A camera pod turns through 90 degrees between two cheeks, 26.2 mm apart, at a drone's nose, and this is its front half; we need 100,000 a year. From the middle of the tilt axis, in mm with x to the rear, it meets the rear half at x 0, is held from there by 1.7 mm thread-forming screws at y ±9, z ±6, which reach 5 mm beyond the seats at x 4.5, and leaves room for that half's 6 mm collar on the right, while on the left both halves together form a 5 mm journal for a seat in a 1.1 mm wall starting at y -13.1, through which the camera's 1 mm cable leaves. The camera has a 12 x 12 board with its front face at x -4, which a foam pad squeezed by the rear half presses forward, and a lens head 9.6 across that ends at x -14.5, with glass that bulges to x -14.9, and a knock of 18 N from the front puts 9 N on each journal.

Splitting the pod on the tilt axis lets each half form half of the hollow journal, and the cable is simply laid in before closing. Both sides of this half then leave the mould along the lens. It is black ABS with 1.2 mm walls.

The journal is 5 mm outside and 3 mm inside. In the 1.1 mm seat, 9 N gives a pressure of 9 / (5 x 1.1) = 1.6 MPa. A thrust collar runs 0.15 mm from the cheek.

Four stepped ribs seat the camera's board at x -4 and hold its upper and lower edges with 0.1 mm of play. The lens looks through a 9.8 mm bore that widens at the front, with two short hood tabs above and below. Four bosses reach back to x 4.5 with pilots 6 mm deep.

CAD program (CadQuery, mm):

```python
"""Pod front."""

import cadquery as cq
from math import radians, tan

WALL, DRAFT, GAP = 1, 1, 0.1
SIDES = (-1, 1)
CHEEK_IN = 13.1
POD_HALF = 11.3
POD_Y = 12.4
POD_R = 8
TRUNNION_D = 5
COLLAR_D = 6
LENS_X = -14.7
POD_SCREWS, POD_BOSS_X = [(y * 9, z * 6) for y in SIDES for z in SIDES], 4.5
SENSOR_X, SENSOR_HALF = -4, 6
GEAR_Y = 14.8
BOSS_D = 3.6
PILOT_D = 1.35


def lean(height, angle=DRAFT):
    return height * tan(radians(angle))


def block(y0, y1, z0, z1, x0, x1, taper=0):
    """A rectangle at x0, carried to x1 and narrowing by taper."""
    width, height, less = abs(y1 - y0), abs(z1 - z0), lean(abs(x1 - x0), taper)
    outline = cq.Workplane("YZ", origin=(x0, (y0 + y1) / 2, (z0 + z1) / 2)).rect(width, height)
    if not taper:
        return outline.extrude(x1 - x0)
    return outline.workplane(offset=x1 - x0).rect(width - 2 * less, height - 2 * less).loft(ruled=True)


def turned(points, at=(0, 0), plane="XZ"):
    """A profile of (radius, x) turned about the line along x through at, a (y, z)."""
    profile = cq.Workplane(plane, origin=(0, *at)).polyline([(x, radius) for radius, x in points]).close()
    return profile.revolve(360, (0, 0), (1, 0))


def pilot(x0, x1, at=(0, 0)):
    """A screw's pilot hole with its lead-in at x0."""
    way = 1 if x1 > x0 else -1
    return turned([(0, x0), (PILOT_D / 2 + 0.3, x0), (PILOT_D / 2, x0 + 0.3 * way), (PILOT_D / 2, x1), (0, x1)], at)


def both(half):
    """An outline that is symmetric about the x axis, from its half at +y."""
    return [*half, *[(x, -y) for x, y in reversed(half)]]


def pod_body(inset=0.0):
    """The front half of the barrel, about the tilt axis."""
    half, y = POD_HALF - inset, POD_Y - inset
    plan = cq.Workplane("XY").polyline(both([(1, y + lean(1)), (-15, y - lean(15))])).close().extrude(15, both=True)
    body = (
        cq.Workplane("XZ")
        .polyline(both([(0, half), (-half, half - lean(half))]))
        .close()
        .extrude(y + 1, both=True)
        .edges("|Y")
        .edges("<X")
        .fillet(POD_R - inset)
        .intersect(plan)
    )
    if not inset:
        body = body.edges().filter(lambda e: abs(e.Center().y) > 8 and abs(e.Center().x) > 0.5).fillet(1)
    return body


def hollow_trunnion():
    """A journal with its thrust collar. Each half of the pod has half of it."""
    r, collar, inner = TRUNNION_D / 2, CHEEK_IN - 0.15, POD_Y - WALL - 0.15
    points = [(0, inner), (COLLAR_D / 2, inner), (COLLAR_D / 2, collar), (r, collar)]
    points += [(r, GEAR_Y - 0.3), (r - 0.3, GEAR_Y), (0, GEAR_Y)]
    return cq.Workplane("YZ").polyline([(-y, -radius) for radius, y in points]).close().revolve(180, (0, 0), (1, 0))


def pod_post(d, x0, x1, taper, at):
    """A round of diameter d at x0, carried to x1 and narrowing by taper."""
    return turned([(0, x0), (d / 2, x0), (d / 2 - lean(abs(x1 - x0), taper), x1), (0, x1)], at)


def lens_boss(inset=0.0):
    return turned(
        [(0, -5), (9.4 - inset, -5), (8.8 - inset, LENS_X + 1 + 1.5 * inset), (7.9 - inset, LENS_X + 2 * inset), (0, LENS_X + 2 * inset)],
        plane="XY",
    )


def make_pod_front():
    room = pod_body(WALL + 0.2).union(lens_boss(WALL + 0.1))
    for y, z in POD_SCREWS:
        post = pod_post(BOSS_D - 0.2, POD_BOSS_X, -13, -0.8, (y, z))
        room = room.cut(post.union(block(y, y * 1.5, z - 1.1, z + 1.1, -0.6, -13, -0.8)))
    for y, s in [(y, s) for y in (-4, 4) for s in SIDES]:  # stepped ribs that seat the camera's board
        rib = block(y - 0.45, y + 0.45, s * (SENSOR_HALF - 1), s * 11, SENSOR_X, -14, -0.6)
        step = block(y - 0.45, y + 0.45, s * (SENSOR_HALF + GAP), s * 11, SENSOR_X + 1.5, SENSOR_X)
        room = room.cut(rib.union(step))

    # hood tabs over and under the lens
    hood = (
        cq.Workplane("YZ", origin=(LENS_X, 0, 0))
        .circle(7.8)
        .circle(6.5)
        .extrude(-1)
        .intersect(cq.Workplane("XY").box(40, 7, 20))
    )
    window = turned([(0, -10), (4.9, -10), (4.9, LENS_X + 1.2), (6, LENS_X + 1.2), (6.3, LENS_X), (0, LENS_X)])
    pod = pod_body().union(lens_boss()).union(hollow_trunnion()).union(hood).cut(room).cut(window)

    for at in POD_SCREWS:
        pod = pod.union(pod_post(BOSS_D - 0.2, POD_BOSS_X, -1, -0.8, at))
    for at in POD_SCREWS:
        pod = pod.cut(pilot(POD_BOSS_X, POD_BOSS_X - 6, at))

    # takes the other half's collar
    pod = pod.cut(cq.Workplane("XZ", origin=(0, 5, 0)).circle((COLLAR_D + GAP) / 2).extrude(-15))
    # cable bore
    return pod.cut(cq.Workplane("XZ", origin=(0, -5, 0)).circle(TRUNNION_D / 2 - WALL).extrude(15))


result = make_pod_front()
```
